This part leads exhaust from a sealed gas firebox to the inner pipe of a coaxial vent. The pipe needs a socket of 115 mm bore.

Distances run down the common axis from the vent mouth. A separate lead-in ring sits on the collar's upper end, at 12 mm. The firebox roof is square to the axis, with its inner face at 289 mm; the collar ends flush there and must join it gas-tight. Round it stands the outer pipe's socket, 191 mm bore, through which cold outdoor air comes down. Leave at least 15,000 mm² for that air.

The fire burns 7.5 kW of natural gas. On a cold start the exhaust condenses on the wall. The house carries the weight of the pipe. Yearly need: 3,000.

Hot exhaust inside and outdoor air outside mean condensate at every cold start, so I choose stainless 304; zinc or paint would not last on the inner face.

The wall is 0.8 mm. It carries no pipe weight, and that is thick enough to roll round and to seam weld. The outside comes to 116.6 mm, which leaves π/4 x (191² - 116.6²) = 18,000 mm² for the incoming air.

The shape is a plain cylinder, 277 mm long, laser cut as a rectangle, rolled and welded along one seam. I add no flange or bead. The roof is square to the axis, so both ends are square cuts, and the lower one can be welded straight into a round hole. A smooth bore lets the pipe slide in.

CAD program (CadQuery, mm):

```python
"""Flue collar. Z = 0 is its upper end, 12 mm down the axis from the vent mouth; the collar runs toward -Z, down to the roof."""

from math import cos, radians, sin
import cadquery as cq

CASE_T = 0.8
BOX_T = 1.2
HEIGHT = 880
CREASE = 247
SLOPE = 38
MID = HEIGHT / 2
FLUE_BORE = 115
FLUE_D = FLUE_BORE + 2 * CASE_T
COLLAR_PROUD = 43
FLARE_H = 12
BOX_UP = 236
BOX_CREASE = 110
CEILING = MID + BOX_UP - BOX_T
ROOF_BELOW = (CREASE - BOX_CREASE) * sin(radians(SLOPE)) + (HEIGHT - CEILING) * cos(radians(SLOPE))
d = FLUE_D
below = ROOF_BELOW - FLARE_H

result = (
    cq.Workplane("XY")
    .circle(d / 2)
    .circle(d / 2 - CASE_T)
    .extrude(-below - COLLAR_PROUD)
)
```
